Where a pool robot's hull meets a step, a drain cover or the pool's edge, little rollers should carry it over without scraping. Two sit in the belly and four in the tail, and one design should serve both places.

Each runs on a fixed stainless pin, 3 mm across and 22 mm long. Measured from the pin's axis, the belly's surface is 4.4 mm away and the tail's 4.5 mm; the roller should stand at least 3 mm proud of either. On the hull's side there are 9.6 mm of room.

The openings are 12.7 mm wide along the pin, and 18.4 mm long in the belly, 19 in the tail.

Dragged over the pool's edge, the wet machine may rest on two rollers, 60 N each. Otherwise they turn freely under water, with silt and no grease. They must not mark a vinyl liner. That makes 120,000 a year.

Acetal suits a roller that runs on a steel pin in dirty water, and at this number moulding is the only sensible way.

A diameter of 16 mm stands 3.5 mm proud and leaves 1.2 mm at each end of the shorter opening. The hub is 12.2 mm long, which leaves 0.25 mm a side, so the opening itself guides the roller and no washers are needed. The bore narrows toward its middle, so the pin bears on only about 3 mm of that length. Under 60 N it presses there with about 60 / (3 × 3) = 6.7 MPa, which acetal stands for a short drag.

The bore is 3.24 mm in the middle and 3.36 at the ends, because two mould pins meet there. That play lets silt wash through.

A solid roller would sink as it cools. So a 2.4 mm web joins the hub to a rim 8.8 mm wide and about 2.5 mm thick. The rim is crowned by 0.3 mm with rounded edges, so it doesn't cut into a liner, and the mould parts at the crown.

The part in FreeCAD (millimetres):

```python
"""Small roller."""

import FreeCAD as App
import Part
from FreeCAD import Vector

ROLLER_WIDTH = 10
SMALL_ROLLER_D = 16


def outline(points):
    """A closed outline on the XZ plane. A third number blends that corner over this length."""
    spots = [Vector(p[0], 0, p[1]) for p in points]
    ends = []
    for k, (p, spot) in enumerate(zip(points, spots)):
        blend = p[2] if len(p) > 2 else 0
        pair = []
        for n in (spots[k - 1], spots[(k + 1) % len(spots)]):
            side_length = (n - spot).Length
            pair.append(spot + (n - spot) * (min(blend, 0.45 * side_length) / side_length))
        ends.append(pair)
    edges = []
    for k, (a, b) in enumerate(ends):
        if (a - b).Length > 1e-6:
            curve = Part.BezierCurve()
            curve.setPoles([a, spots[k], b])
            edges.append(curve.toShape())
        edges.append(Part.LineSegment(b, ends[(k + 1) % len(ends)][0]).toShape())
    return Part.Wire(edges)


d = SMALL_ROLLER_D

half = ROLLER_WIDTH / 2
side = [(1.68, half + 1.1), (3.3, half + 1.1), (3.5, 1.2), (d / 2 - 2.6, 1.2), (d / 2 - 2.4, half - 0.6), (d / 2 - 0.3, half - 0.6, 1.6)]
profile = Part.Face(outline([*side, (d / 2, 0), *((p[0], -p[1], *p[2:]) for p in reversed(side)), (1.62, 0)]))
wheel = profile.revolve(Vector(0, 0, 0), Vector(0, 0, 1), 360)

result = wheel
Part.show(result)
```
